Two small pieces of buoyancy fill spare room on the deck of an underwater vehicle, one to each side; 300 are needed a year. Sizes are for the starboard one, the port side being its mirror image. Datum: the deck's top face, midway between the two holes provided; x aft, y outboard, mm.

Requirements:
- Net lift at least 33 g each in fresh water, down to 200 m.
- The deck is 12 thick, with 5.5 holes at y ±18, open from below.
- A 22 hole centred at (−25.5, −3.5) stays uncovered; a plug passes through it.
- Washers 9 across lie at (19.5, −26.5) and (19.5, 19.5).
- A rail stands at y 26.5, and the deck ends at y −27.
- Cable glands overhead come down to 35 above the deck, and to 33 aft of x 14.5.
- One part should serve both sides.

The room is nearly a box, so the part is a plain block, 28 × 52 × 32 mm. That is 46.6 ml, and in foam of 240 kg/m³ it lifts 46.6 × 0.76 = 35 g. The foam has to be a closed-cell grade rated for 20 bar.

In x the block runs from −14, half a millimetre short of the plug's hole, to +14, 1 mm short of the washers. In y it keeps 0.5 mm from the rail and 1 mm from the deck's edge. Its 32 mm height leaves 3 mm under the front part of the glands and 1 mm under their rear part, which begins half a millimetre aft of the block's end. The 4.8 screws have 0.35 mm of play in the deck's 5.5 holes, so a block that filled the room, 29 × 52 × 33 mm, would lift 38 g but could slip under that rear part with no gap left, or over the edge of the plug's hole.

Two blind pilot holes, 3.5 across and 12 deep, enter from below at y ±18. Thread-forming 4.8 × 22 screws come up through the deck and bite 10 mm into the foam, so nothing stands above it. The block is symmetrical about both centre planes, so it fits port and starboard alike. It is sawn and milled from sheet, with the holes drilled in the same setting.

The model, in build123d:

```python
"""Deck float."""

from build123d import *

FLOAT_PILOT = (3.5, 20)
DECK_FLOAT = (28, 52, 32)
DECK_FLOAT_PITCH = 36
DECK_FLOAT_PILOT = 12
UP, DOWN = (Align.CENTER, Align.CENTER, Align.MIN), (Align.CENTER, Align.CENTER, Align.MAX)


def facing(origin, outward, across=None):
    """A place on a face: its z points out of the material."""
    return Plane(origin, x_dir=across, z_dir=outward).location


def drilled(d, depth):
    Cylinder(d / 2, depth, align=DOWN, mode=Mode.SUBTRACT)


def deck_float_pilots():
    return [facing((0, s * DECK_FLOAT_PITCH / 2, 0), (0, 0, -1)) for s in (-1, 1)]


with BuildPart() as foam:
    Box(*DECK_FLOAT, align=UP)
    with Locations(*deck_float_pilots()):
        drilled(FLOAT_PILOT[0], DECK_FLOAT_PILOT)

result = foam.part
```
